- A 5-inch propeller for a freestyle quadcopter, turning anticlockwise seen from above.
- It must lift 16 N at 30,000 rpm from 0.19 N m.
- Standard mounting: a plain 5 mm shaft centres it, the hub is 7 mm thick, and an M5 flanged nut, 11.8 mm across, clamps it on a flat seat 11.5 mm across.
- No fixed part comes nearer than 67 mm to the axis at blade height.
- It strikes branches and ground often, at -10 to 40 °C. Bending is better than shattering.
- Owners replace it often, so it must be cheap. 40,000 a year go out on new craft.

Frequent strikes and a low price point to a one-piece moulding in polycarbonate, which bends before it breaks. Three blades reach 64.8 mm from the axis, which leaves 2 mm to the nearest fixed part. Their pitch is about 90 to 95 mm between 39 and 59 mm radius.

A blade weighs about 1 g, centred near 30 mm, so it pulls 0.001 x 3,142² x 0.030 = 300 N or so. At 16 mm radius the section is 11.6 x 1.9 mm. The pull of what lies outside it gives about 13 MPa there, and a third of the thrust, acting near 45 mm, bends it by about 29 MPa more. Polycarbonate yields near 60 MPa, so a sharp corner at the root could fail. A 1.5 mm radius blends blade into hub.

Thin edges fill badly. The trailing edge is therefore 0.3 mm only from 47 mm outward, where the speed makes it matter, and at least 1 mm out to 31 mm. The hub is 13 mm across, wider than nut and seat. Thrust remains to be tested.

The part in FreeCAD (millimetres):

```python
"""Propeller CCW."""

import FreeCAD as App
import Part
from FreeCAD import Vector
import math

STUD_D = 5
PROP_HUB_D, PROP_HUB_H, PROP_HUB_TAPER, BLADES = 13, 7, 0.1, 3
PROP_BORE = STUD_D  # the standard 5 mm propeller bore, reamed, centres the hub on the shaft's plain part
ROOT_BLEND = 1.5  # between blade and hub, since polycarbonate cracks at a sharp corner
BLADE = [(4, 3.3, 5.6, -3.9, 1.9, 3.2, 1.3), (10, 4.0, 5.9, -5.2, 1.1, 2.5, 1.2), (16, 5.0, 6.1, -6.6, 0.6, 1.9, 1.1), (23, 5.6, 6.2, -7.2, 0.6, 1.6, 1.1),
         (31, 5.6, 6.2, -6.7, 1.2, 1.5, 1), (39, 5.3, 6.2, -5.7, 2.2, 1.4, 0.5), (47, 4.8, 6.1, -4.8, 3.0, 1.3, 0.3), (54, 4.1, 5.9, -4.1, 3.6, 1.2, 0.3),
         (59, 3.3, 5.7, -3.7, 4.0, 1.2, 0.3), (62, 1.9, 5.4, -3.5, 4.2, 1.2, 0.3), (63.8, -0.2, 5.0, -3.4, 4.3, 1.1, 0.3), (64.7, -2.2, 4.6, -3.3, 4.4, 0.6, 0.3)]
BLADE_NOSE, BLADE_TAPER = 1.2, 0.25  # the elliptic nose's length in thicknesses, and the tapered tail's in chords
CAMBER = 0.05


def blade_point(row, s, side):
    """A point of a blade section, s of the chord behind the leading edge: on its back (1), its camber line (0) or its face (-1)."""
    r, lead_y, lead_z, trail_y, trail_z, thick, edge = row
    chord, t = lead_y - trail_y, 1 - s
    nose, tail = max(0, 1 - s / min(BLADE_NOSE * thick / chord, 1 - BLADE_TAPER)), max(0, 1 - t / BLADE_TAPER)
    height = (thick - (thick - edge) * tail ** 2) * math.sqrt(1 - nose ** 2)
    return Vector(r, trail_y + chord * t, trail_z + (lead_z - trail_z) * t + CAMBER * chord * 4 * t ** 1.3 * (1 - t ** 1.3) + side * height / 2)


def blade_section(row, count=10):
    """A cambered aerofoil with a round nose and a tapered tail."""
    points = [blade_point(row, (k / count) ** 2, math.copysign(1, k)) for k in range(-count, count + 1)]
    spline = Part.BSplineCurve()
    spline.interpolate(Points=points, Parameters=[float(k) for k in range(len(points))])
    return Part.Wire([spline.toShape(), Part.LineSegment(points[-1], points[0]).toShape()])


def propeller_blank():
    radius, arc = PROP_HUB_D / 2, 360 / BLADES
    axis = Vector(0, 0, 1)
    hub = Part.makeCone(radius - 2 * PROP_HUB_TAPER, radius + PROP_HUB_TAPER, 3 * PROP_HUB_H,
                        Vector(0, 0, -PROP_HUB_H), axis, arc)  # overlong, so that the blend runs out through the hub's faces
    hub.rotate(Vector(0, 0, 0), axis, -arc / 2)
    blade = Part.makeLoft([blade_section(row) for row in BLADE], True, False, False, 8)
    sector = hub.fuse(blade)
    cone = [f for f in sector.Faces if isinstance(f.Surface, Part.Cone)][0]
    root = [w for w in cone.Wires if not w.isSame(cone.OuterWire)][0]
    sector = sector.makeFillet(ROOT_BLEND, root.Edges)
    for z in (-PROP_HUB_H, PROP_HUB_H):
        sector = sector.cut(Part.makeCylinder(2 * radius, PROP_HUB_H, Vector(0, 0, z)))
    sectors = [sector.transformed(App.Placement(Vector(0, 0, 0), App.Rotation(axis, k * arc)).toMatrix(), True) for k in range(BLADES)]
    # removeSplitter leaves conical faces split
    unify = Part.ShapeUpgrade.UnifySameDomain(sectors[0].fuse(sectors[1:]))
    unify.build()
    return unify.shape()


blank = propeller_blank()
bore = Part.makeCylinder(PROP_BORE / 2, 3 * PROP_HUB_H, Vector(0, 0, -PROP_HUB_H))  # for the M5 shaft

result = blank.cut(bore)
Part.show(result)
```
